At the rear of a bicycle's chain cage, two hardened and chromed steel layers, each 1.2 mm thick, overlap and must be held shut for good by one fastener through a 3.6 mm hole. The chain's side of the lap must offer nothing that a thrown chain could catch on, and nothing higher than 2.5 mm; behind the other side there is free space. Loads are small shocks and vibration, the weather is rain and salt, and closing the joint must not crack the plating. The line closes 100,000 of these a year.

The joint never opens again, so a rivet is enough and cannot shake loose like a screw. The plated layers are hard and must not be hammered, which calls for a soft rivet with a hollow tail: 304 stainless, cold-headed, with no plating of its own to lose.

The shank is 3.5 mm for the 3.6 mm hole, and the grip is the two layers, 2.4 mm. The head goes on the chain's side. It is a dome 7 mm across and 1.8 mm high with a rounded rim, so a chain slides over it. On the back, the tail has a 2.5 mm bore and rolls out to 5.2 mm across and 0.7 mm high under a light press.

CAD program (FreeCAD, mm):

```python
"""Tail rivet."""

import math

import FreeCAD as App
import Part
from FreeCAD import Vector

RIVET_TAIL_D = 3.5
RIVET_BORE_D, RIVET_BORE_L, RIVET_ROLL_D, RIVET_ROLL_H = 2.5, 0.6, 5.2, 0.7
T = 1.2
DOME_D = 7
DOME_H = 1.8


def outline(corners):
    """A face with rounded corners."""
    points = [Vector(x, 0, z) for x, z, _ in corners]
    edges = []
    first = last = None
    for i, (_, _, radius) in enumerate(corners):
        point = points[i]
        start = end = point
        arc = None
        if radius:
            back = (points[i - 1] - point).normalize()
            ahead = (points[(i + 1) % len(points)] - point).normalize()
            half = back.getAngle(ahead) / 2
            setback = radius / math.tan(half)
            start, end = point + back * setback, point + ahead * setback
            middle = point + (back + ahead).normalize() * (radius / math.sin(half) - radius)
            arc = Part.Arc(start, middle, end).toShape()
        if last is None:
            first = start
        else:
            edges.append(Part.LineSegment(last, start).toShape())
        if arc:
            edges.append(arc)
        last = end
    edges.append(Part.LineSegment(last, first).toShape())
    return Part.Face(Part.Wire(edges))


def rolled_tail(grip):
    """The corners of a rivet's hollow tail, rolled over at that depth."""
    floor, end = RIVET_BORE_L - grip, -grip - RIVET_ROLL_H
    return [(0, floor, 0), (RIVET_BORE_D / 2, floor, 0.5), (RIVET_BORE_D / 2, end, 0.5), (RIVET_ROLL_D / 2, end, 0.5),
            (RIVET_ROLL_D / 2, -grip, 0), (RIVET_TAIL_D / 2, -grip, 0)]


DOME = [(RIVET_TAIL_D / 2, 0, 0), (DOME_D / 2, 0, 0.2), (DOME_D / 2, 0.6, 0.7), (DOME_D / 4, DOME_H, 5), (0, DOME_H, 0)]
corners = [*rolled_tail(2 * T), *DOME]

result = outline(corners).revolve(Vector(0, 0, 0), Vector(0, 0, 1), 360)
Part.show(result)
```
